- Closes the output end of a small spur gearbox and holds it to a bracket.
- Datum: gearbox axis at the mounting face; z outward, y up.
- Bracket: six M3 screws on a 31 mm circle, the first on +x, entering 3.1 mm; a 13 mm hole at (0, -7).
- Output bush: 9.03 mm outside, at (0, -7), from z = -4 to 6.
- Output gear face at z = -4.4, and a retaining clip at z = 6.1, both round the bush. Total end play is 0.2 mm.
- Two 3 mm gear pins at (8.77, 3.66) and (-0.75, 8.09). Their gears end at z = -4.4 and -10.75 and need 0.15 mm of play.
- Three posts end at z = -4, at radius 15 and angles -25°, 145° and 203°, tapped M2.5. Screw heads stay below the face.
- Sleeve: bore 36, outside 37, ending at z = -2.8.
- Load on the bush: 90 N in turns, 560 N in a hard landing.
- Greased inside, dusty outside. 8,000 a year.

The plate needs a boss, three thrust faces of different heights and several accurate bores. Die-cast zinc forms the first two at no extra machining. The bush seat, spigot, pin holes and face threads are then cut in one set-up, so the gear centres don't depend on the casting.

- The plate is 4 mm thick, so the M3 screws have 3.1 mm of thread and stay out of the gears.
- The boss is 12 mm at its root and enters the bracket's hole. With 1.5° of draft, 1.3 mm of wall remains round the 9 mm seat at its tip. In a landing the seat bears 560/(9 x 10) = 6 MPa.
- Inside, a ring 0.3 mm high stops the output gear. The pin bosses stand 0.25 and 6.6 mm high to stop the other gears.
- Pin holes are 3.03 mm, so the plate slides over both pins.
- The 36.05 mm spigot grips the sleeve by 0.05 mm.
- The post screws are countersunk, so the bracket lies flat.

CAD program (OpenSCAD, mm):

```openscad
// Front plate.

$fn = 96;
eps = 0.01;

LEAD_IN = 0.3;
ROOT_R = 0.3;
M3 = 3;
GEARBOX_D = 37;
GEARBOX_L = 24;
FACE_PCD = 31;
FACE_SCREWS = 6;
OUTPUT_OFFSET = 7;
BOSS_D = 12;
BOSS_H = 6;
BOSS_DRAFT = 1.5;
OUTPUT_AT = [0, -OUTPUT_OFFSET];
FRONT_T = 4;
BASE_T = 3;
SPIGOT_H = 1.3;
SLEEVE_WALL = 0.5;
SLEEVE_PRESS = 0.05;
SLEEVE_BORE_D = GEARBOX_D - 2 * SLEEVE_WALL;
SPIGOT_D = SLEEVE_BORE_D + SLEEVE_PRESS;
FRONT_Z = -FRONT_T;
BASE_Z = BASE_T - GEARBOX_L;
POST_R = 15;
POST_ANGLES = [-25, 145, 203];
CASE_CLEAR_D = 2.9;
CASE_HEAD_D = 5.6;
PIN_SLIP_D = 3.03;
PIN_B_ANGLE = 155;
THRUST_D = 5.5;
THRUST_PLAY = 0.15;
MESHES = [[10, 28], [12, 30], [12, 30], [12, 34]];
MODULES = [0.5, 0.5, 0.5, 0.6];
FACES = [2, 2.2, 4, 6.2];  // the faces grow with the torque: no flank bears over 1100 MPa at a stall
GEAR_GAP = 0.6;
PLATE_GAP = 0.4;
MOTOR_PINION_L = 3;
PINION_L = [
    MOTOR_PINION_L,
    for (k = [1, 2]) FACES[k] + 2 * GEAR_GAP - THRUST_PLAY,
    FACES[3] + GEAR_GAP
];

// The sum of the first n values of a list.
function sum_first(values, n) = n == 0 ? 0 : values[n - 1] + sum_first(values, n - 1);

WHEEL_Z = [for (k = [0 : len(FACES) - 1]) BASE_Z + PLATE_GAP + k * GEAR_GAP + sum_first(FACES, k)];
FRONT_THRUST_Z = [for (k = [2, 1]) WHEEL_Z[k] + FACES[k] + PINION_L[k + 1] + THRUST_PLAY];
CENTRES = [for (k = [0 : len(MESHES) - 1]) MODULES[k] * (MESHES[k][0] + MESHES[k][1]) / 2];
END_PLAY = 0.2;
BUSH_D = 9;
SHOULDER_Z = WHEEL_Z[3] + FACES[3];
OUTPUT_THRUST_Z = SHOULDER_Z + END_PLAY / 2;

function polar(radius, angle, about = [0, 0]) = about + radius * [cos(angle), sin(angle)];

// The angle of a triangle between its sides a and b.
function corner_angle(a, b, opposite) = acos((a * a + b * b - opposite * opposite) / (2 * a * b));

PIN_A_ANGLE = corner_angle(OUTPUT_OFFSET, CENTRES[0], CENTRES[3]) - 90;
PIN_A = polar(CENTRES[0], PIN_A_ANGLE);
PIN_B = polar(CENTRES[1], PIN_B_ANGLE, PIN_A);
PINS = [PIN_A, PIN_B];
POSTS = [for (angle = POST_ANGLES) polar(POST_R, angle)];
FACE_HOLES = [for (k = [0 : FACE_SCREWS - 1]) polar(FACE_PCD / 2, k * 360 / FACE_SCREWS)];

// Revolves a (radius, z) section about the upright through at.
module turned(section, at = [0, 0]) {
    translate(at) rotate_extrude() polygon(section);
}

// A drafted boss that is d across at its root z0, with an optional fillet there.
module tapered(at, z0, z1, d, draft, root_r = 0) {
    way = z1 > z0 ? 1 : -1;
    foot_r = d / 2 + root_r * (1 - sin(draft)) / cos(draft);
    steps = 12;
    root = root_r == 0 ? [[d / 2, z0]] : [
        for (k = [0 : steps])
            let (angle = 270 - k * (90 - draft) / steps)
            [foot_r + root_r * cos(angle), z0 + way * root_r * (1 + sin(angle))]
    ];
    turned(concat(
        [[0, z0 - way * eps], [foot_r, z0 - way * eps]],
        root,
        [[d / 2 - abs(z1 - z0) * tan(draft), z1], [0, z1]]
    ), at);
}

// A through hole with a lead-in at its mouth z0.
module bore(at, z0, z1, d, lead = LEAD_IN) {
    way = z1 > z0 ? 1 : -1;
    turned([
        [0, z0 - way * eps],
        [d / 2 + lead + eps, z0 - way * eps],
        [d / 2, z0 + way * lead],
        [d / 2, z1 + way * eps],
        [0, z1 + way * eps]
    ], at);
}

// A countersunk screw hole, down from z = 0.
module countersunk_hole(d, head_d) {
    translate([0, 0, FRONT_Z - eps]) cylinder(d = d, h = FRONT_T + 2 * eps);
    translate([0, 0, -head_d / 2]) cylinder(r1 = 0, r2 = head_d / 2 + eps, h = head_d / 2 + eps);
}

module front_plate_casting() {
    difference() {
        union() {
            turned([
                [0, 0],
                [GEARBOX_D / 2, 0],
                [GEARBOX_D / 2, SPIGOT_H - FRONT_T],
                [SPIGOT_D / 2, SPIGOT_H - FRONT_T],
                [SPIGOT_D / 2, FRONT_Z + LEAD_IN],
                [SPIGOT_D / 2 - LEAD_IN, FRONT_Z],
                [0, FRONT_Z]
            ], $fn = 192);
            tapered(OUTPUT_AT, 0, BOSS_H, BOSS_D, BOSS_DRAFT, ROOT_R);
            tapered(OUTPUT_AT, FRONT_Z, OUTPUT_THRUST_Z, BOSS_D, BOSS_DRAFT);
            for (k = [0, 1])
                tapered(PINS[k], FRONT_Z, FRONT_THRUST_Z[k], THRUST_D, BOSS_DRAFT);
        }
        for (post = POSTS)
            translate(post) countersunk_hole(CASE_CLEAR_D, CASE_HEAD_D);
    }
}

difference() {
    front_plate_casting();
    bore(OUTPUT_AT, OUTPUT_THRUST_Z, BOSS_H, BUSH_D);
    for (k = [0, 1])
        bore(PINS[k], FRONT_THRUST_Z[k], 0, PIN_SLIP_D);
    for (hole = FACE_HOLES)
        translate([hole[0], hole[1], FRONT_Z - eps]) cylinder(d = M3, h = FRONT_T + 2 * eps);
}
```
